- Double-acting air piston that also turns a pinion, in a small quarter-turn wrist.
- Datum: bore axis, x = 0 at the pinion's axis with the piston at mid-stroke.
- Bore: 16 mm, honed and anodised, closed by covers at x = ±39. A bearing pocket breaks into its side between x = −9 and 9; no seal may run over that edge.
- Pinion: 16 teeth, module 1, 20°, shift +0.3, its axis 14.5 mm from the bore's.
- Travel: 6.3 mm each way, plus up to 1.4 mm for setting.
- Standard parts to carry: two cup seals 16 × 10 × 3 and two split guide rings 16 × 13 × 2.4.
- Load: 201 N of air thrust at 10 bar, with 64 N of side thrust from the teeth.
- Fitters must be able to set the teeth's angle from an open end, and renew the cups with the pinion in place.
- Damp air, 5 to 50 °C; 3,000 a year.

Piston and rack are one C45 bar, turned, then toothed and induction hardened on the teeth. Nickel plating guards it against damp air.

The body is 15.6 mm across, so only the cups and guide rings touch the bore. Each cup groove starts 25 mm from the middle and each guide groove 21.5 mm. Even at full setting travel both stay clear of the pocket's edge. A lip outside each cup brings the length to 61 mm, which still clears the covers.

The flat lies 7.2 mm from the axis and stops short of the guide grooves, which stay fully round. Thirteen gaps are more than the stroke needs: they let the pinion wind the rack 14 mm from mid-stroke, where a cup groove leaves the open housing.

A slot 1.6 mm wide across each end, parallel to the teeth, takes the setting key.

The part in CadQuery (millimetres):

```python
"""Drive rack."""

from math import pi, radians, tan
import cadquery as cq

AIR_D = 16  # H8 once anodised
AIR_Y = 14.5
MODULE = 1
TEETH = 16
SHIFT = 0.3
PRESSURE_ANGLE = 20
BACKLASH = 0.04  # off each member's teeth
PITCH = pi * MODULE
PITCH_R = MODULE * TEETH / 2
RACK_LINE = PITCH_R + SHIFT * MODULE
RACK_L = 61
RACK_EDGE = 0.5
RACK_GAPS = 13  # enough to wind either cup out of the open body with the pinion in place
PISTON_D = 15.6
PISTON_LIP = 2
PISTON_LAND = 1
CUP_BORE = 10
CUP_GROOVE_W = 3.5
GUIDE_BORE = 13
GUIDE_SEAT_D = GUIDE_BORE - 0.025  # h9 once plated
GUIDE_GROOVE_W = 2.5
CUP_HEEL_X = RACK_L / 2 - PISTON_LIP - CUP_GROOVE_W
GUIDE_X = CUP_HEEL_X - PISTON_LAND - GUIDE_GROOVE_W
RACK_FLAT_L = 2 * (GUIDE_X - PISTON_LAND)
SLOT_W = 1.6  # across each end, parallel to the teeth: the setting key clocks the rack by it
SLOT_DEPTH = 1.2


def rack_gaps(pitch_line, flat_l):
    """What is cut from a bar along x to give it a flat and teeth that point to +y."""
    slope = tan(radians(PRESSURE_ANGLE))
    tip, root = pitch_line + MODULE, pitch_line - 1.25 * MODULE
    half = lambda y: (PITCH / 2 + BACKLASH) / 2 + (y - pitch_line) * slope
    top = tip + AIR_D / 2
    points = [(-flat_l / 2, top), (-flat_l / 2, tip)]
    for i in range(RACK_GAPS):
        x = (i - (RACK_GAPS - 1) / 2) * PITCH
        points += [(x - half(tip), tip), (x - half(root), root), (x + half(root), root), (x + half(tip), tip)]
    points += [(flat_l / 2, tip), (flat_l / 2, top)]
    return cq.Workplane("XY").polyline(points).close()


# Piston and rack in one, with grooves for a cup and a guide ring at each end
gaps = rack_gaps(AIR_Y - RACK_LINE, RACK_FLAT_L)
rack = (
    cq.Workplane("YZ")
    .circle(PISTON_D / 2)
    .extrude(RACK_L / 2, both=True)
    .edges("<X or >X")
    .chamfer(RACK_EDGE)
)
for side in (1, -1):
    for x, floor_d, width in ((CUP_HEEL_X, CUP_BORE, CUP_GROOVE_W), (GUIDE_X, GUIDE_SEAT_D, GUIDE_GROOVE_W)):
        groove = (
            cq.Workplane("YZ", origin=(side * x, 0, 0))
            .circle(AIR_D / 2)
            .circle(floor_d / 2)
            .extrude(side * width)
        )
        rack = rack.cut(groove)
rack = rack.cut(gaps.extrude(AIR_D / 2, both=True))
rack = rack.cut(cq.Workplane("XY").rarray(RACK_L, 1, 2, 1).box(2 * SLOT_DEPTH, SLOT_W, AIR_D))

result = rack
```
